This part joins two folding blades to a drone's rotor. The datum is the motor's top face, z up along the shaft.

The shaft's head, 18.95 mm across and 2 mm high, centres it. Four M4 screws on a 31 mm circle, at 45° to x, hold it down. The blades pivot at x = ±34 on screws with an 8 mm ground shoulder, 16 mm long, and M6 below. Each ends in a 12 mm washer and a lock nut; the motor's face has 13 mm holes there. A blade root is 26 mm across, round at the pivot and straight-sided for 18 mm beyond it; with its washers it is 8.8 mm high. A 4 mm strap lies over the roots, rests on your part and holds the screws' upper ends.

The blades must stop after folding 90° either way. At 4,200 rpm each pulls outward with 3.7 kN. Thrust is 190 N and peak torque 8 N m. We need 720 a year.

A blade pulling 3.7 kN would tilt a screw held at one end only, so hub and strap share it in double shear. I mill the hub from 7075-T6 and ream the pivot holes.

The base is 9 mm thick. A middle block rises 8.8 mm above it, the height of root and washers, and carries the strap. The block ends at x = ±20.7, which leaves 0.3 mm to the round blade root. It is 32 mm wide, so a blade folded past 90° meets its face. The stop costs no extra piece.

The 16 mm shoulder must end inside the hub. From below, a recess 16 mm wide and 5.8 mm deep takes the washer and most of the nut, whose end lies in the motor's hole. It leaves 3.2 mm of reamed metal. That is nearer the blade than the strap is and takes about 55 % of the pull: 2.0 kN on 8 x 3.2 mm, or 79 MPa, well within 7075. A 19 mm bore fits over the shaft's head. Torque is light work: 8 N m puts 129 N on each M4 screw.

The model, in build123d:

```python
"""Blade hub. Its middle block is the stop for both blades. Hub and strap hold each blade bolt's shoulder in double shear; the lock nuts lie in its underside. The motor's top face is at z = 95."""

import math
from collections import namedtuple
from build123d import *

CAP_TOP = 95
SHAFT_HEAD_D = 19
HUB_PCD = 31  # four M4, the usual propeller face
PIVOT_R, BLADE_ROOT_R, BLADE_ROOT_T, SHIM_T = 34, 13, 7, 0.5
BLADE_PIN_D, BLADE_PIN_L, WAVE_H = 8, 16, 0.8  # the wave washer is pressed down to this from 1.6
HUB_PLATE_TOP, HUB_W = 104, 32
HUB_TOP = HUB_PLATE_TOP + BLADE_ROOT_T + 2 * SHIM_T + WAVE_H
HUB_STOP_X = PIVOT_R - BLADE_ROOT_R - 0.3
STRAP_T = 4
BLADE_NUT_Z, BLADE_NUT_ROOM = HUB_TOP + STRAP_T - BLADE_PIN_L, 16
PITCH = {2.5: 0.45, 3: 0.5, 4: 0.7, 5: 0.8, 6: 1, 8: 1.25, 10: 1.5}
CLEAR = {2.5: 2.9, 3: 3.4, 4: 4.5, 5: 5.5, 6: 6.6, 8: 9}
CUT = Mode.SUBTRACT
UP, DOWN = (0, 0, 1), (0, 0, -1)
Hole = namedtuple("Hole", "at along d depth kind", defaults=["through"])  # kind: through, blind, reamed, tapped, blind tapped


def polar(r, angle):
    return r * math.cos(math.radians(angle)), r * math.sin(math.radians(angle))


def circle_of(pcd, count, first=0):
    return [polar(pcd / 2, first + 360 * i / count) for i in range(count)]


def facing(at, up=UP):
    """A place whose z axis points along up."""
    return Plane(at, z_dir=up).location


def peg(d, start, end, mode=Mode.ADD):
    start, end = Vector(start), Vector(end)
    add(Solid.make_cylinder(d / 2, (end - start).length, Plane(start, z_dir=end - start)), mode=mode)


def block(xs, ys, zs, r=0, mode=Mode.ADD):
    """A box between the given faces, its upright edges rounded by r."""
    with BuildSketch(Plane.XY.offset(min(zs)), mode=Mode.PRIVATE) as plan:
        with Locations((sum(xs) / 2, sum(ys) / 2)):
            size = abs(xs[1] - xs[0]), abs(ys[1] - ys[0])
            RectangleRounded(*size, r) if r else Rectangle(*size)
    extrude(plan.sketch, abs(zs[1] - zs[0]), mode=mode)


def outline(corners):
    """A flat face through (u, v) or (u, v, radius) corners."""
    with BuildSketch(mode=Mode.PRIVATE) as shape:
        Polygon(*[c[:2] for c in corners], align=None)
        for u, v, r in (c for c in corners if len(c) > 2 and c[2]):
            fillet(shape.vertices().sort_by_distance((u, v, 0))[0], r)
    return shape.sketch


def prism(face, plane, start, end, mode=Mode.ADD):
    extrude(plane.offset(start) * face, end - start, dir=plane.z_dir, mode=mode)


def revolved(profile):
    """The solid that (radius, z) corners sweep about the z axis."""
    return Solid.revolve((Plane.XZ * outline(profile)).face(), 360, Axis.Z)


def turned(profile, at=Location(), mode=Mode.ADD):
    add(at * revolved(profile), mode=mode)


def pilot_depth(hole):
    return hole.depth + 3 * PITCH[hole.d]


def drilled(holes):
    for hole in holes:
        r, profile = hole.d / 2, [(0, -0.5), (hole.d / 2, -0.5), (hole.d / 2, hole.depth)]
        if hole.kind == "blind tapped":
            r -= PITCH[hole.d] / 2
            profile += [(r, hole.depth), (r, pilot_depth(hole))]
        point = r / math.tan(math.radians(59)) if hole.kind.startswith("blind") else 0
        turned([*profile, (0, profile[-1][1] + point)], facing(hole.at, hole.along), CUT)


HUB_SCREWS = circle_of(HUB_PCD, 4, 45)
PIVOTS = [(PIVOT_R, 0), (-PIVOT_R, 0)]


def hub_face():
    tip, r = PIVOT_R + BLADE_ROOT_R - 1, BLADE_ROOT_R - 2.5
    half = [(tip, -BLADE_ROOT_R + 2, r), (tip, BLADE_ROOT_R - 2, r), (HUB_STOP_X, HUB_W / 2), (-HUB_STOP_X, HUB_W / 2)]
    return outline(half + [(-c[0], -c[1], *c[2:]) for c in half])


HUB_HOLES = [*(Hole((*p, HUB_TOP), DOWN, CLEAR[4], HUB_TOP - CAP_TOP) for p in HUB_SCREWS), *(Hole((*p, HUB_PLATE_TOP), DOWN, BLADE_PIN_D, HUB_PLATE_TOP - BLADE_NUT_Z, "reamed") for p in PIVOTS)]


def tap_holes(d, depth, places, z, way=1):
    for x, y in places:
        peg(d, (x, y, z), (x, y, z + way * depth), CUT)


with BuildPart() as hub:
    prism(hub_face(), Plane.XY, CAP_TOP, HUB_PLATE_TOP)
    block((-HUB_STOP_X, HUB_STOP_X), (-HUB_W / 2, HUB_W / 2), (HUB_PLATE_TOP, HUB_TOP))
    peg(SHAFT_HEAD_D, (0, 0, CAP_TOP), (0, 0, HUB_TOP), CUT)
    tap_holes(BLADE_NUT_ROOM, BLADE_NUT_Z - CAP_TOP, PIVOTS, CAP_TOP)
    drilled(HUB_HOLES)

result = hub.part
```
